A tracked mower carries each road wheel and idler on a fixed axle, and one design must serve them all: 2,000 a year. Measured from the outer face of the first of two 4 mm steel cheeks, the second cheek's outer face lies at 112 mm; both have 17.5 mm holes. Between them the hub's two ball bearings, centred at 28 and 84 mm, sit on bushes bored 17.25 mm, and the axle must clamp this stack and the cheeks together. An M16 lock nut 19.6 mm high closes the far end, at the idlers on a 3 mm washer. The worst load is 3 kN across an idler, shared by its two bearings, in mud and wet grass.

The axle has to carry 3 kN and also act as the clamping bolt. Each bearing puts 1,500 N about 26 mm from the middle of its cheek, so a 17 mm shank sees 1,500 × 26 / 481 = 81 MPa. C45 takes that easily.

I turn it from 22 mm hexagon bar. The bar itself is the 10 mm high head, so nothing has to be forged or welded on, and a centre hole steadies the far end in the lathe.

The shank is 16.98 mm, which slides through the 17.25 mm bushes. It stops at 110 mm and the thread begins at 111 mm, just inside the second cheek, so the nut clamps the cheek before it runs out of thread. With washer and nut the stack reaches 134.6 mm; a length of 138 mm leaves the nylon ring fully engaged. Zinc plating keeps the axle removable.

The model, in build123d:

```python
"""Axle."""

from build123d import *

AXLE_D, AXLE_L, AXLE_HEAD, AXLE_HEAD_H, AXLE_THREAD = 16.98, 138, 22, 10, 16  # its nut takes 60 N m
CENTRE_HOLE = (4, 3.5)
BEAM_W = 112


def outline(points, radius=0):
    """A closed outline with rounded corners. A third number gives a corner a radius of its own."""
    with BuildSketch() as sketch:
        turn = sum(a[0] * b[1] - a[1] * b[0] for a, b in zip(points, points[1:] + points[:1]))
        Polygon(*[p[:2] for p in points[::1 if turn > 0 else -1]], align=None)
        for p in points:
            if r := p[2] if len(p) > 2 else radius:
                fillet(sketch.vertices().sort_by_distance((*p[:2], 0))[0], r)
    return sketch.sketch


def section(profile):
    """Half the section of a round piece, from (radius, z) points."""
    return Plane.XZ * outline(profile)


AXLE_SHANK = [(AXLE_D / 2, 0), (AXLE_D / 2, BEAM_W - 2), (AXLE_THREAD / 2, BEAM_W - 1), (AXLE_THREAD / 2, AXLE_L - 1.5), (AXLE_THREAD / 2 - 1.5, AXLE_L)]

with BuildPart() as axle:
    with BuildSketch():
        RegularPolygon(AXLE_HEAD / 2, 6, major_radius=False)
    extrude(amount=-AXLE_HEAD_H)
    revolve(section([(0, 0), *AXLE_SHANK, (CENTRE_HOLE[0] / 2, AXLE_L), (0, AXLE_L - CENTRE_HOLE[1])]), Axis.Z)

result = axle.part
```
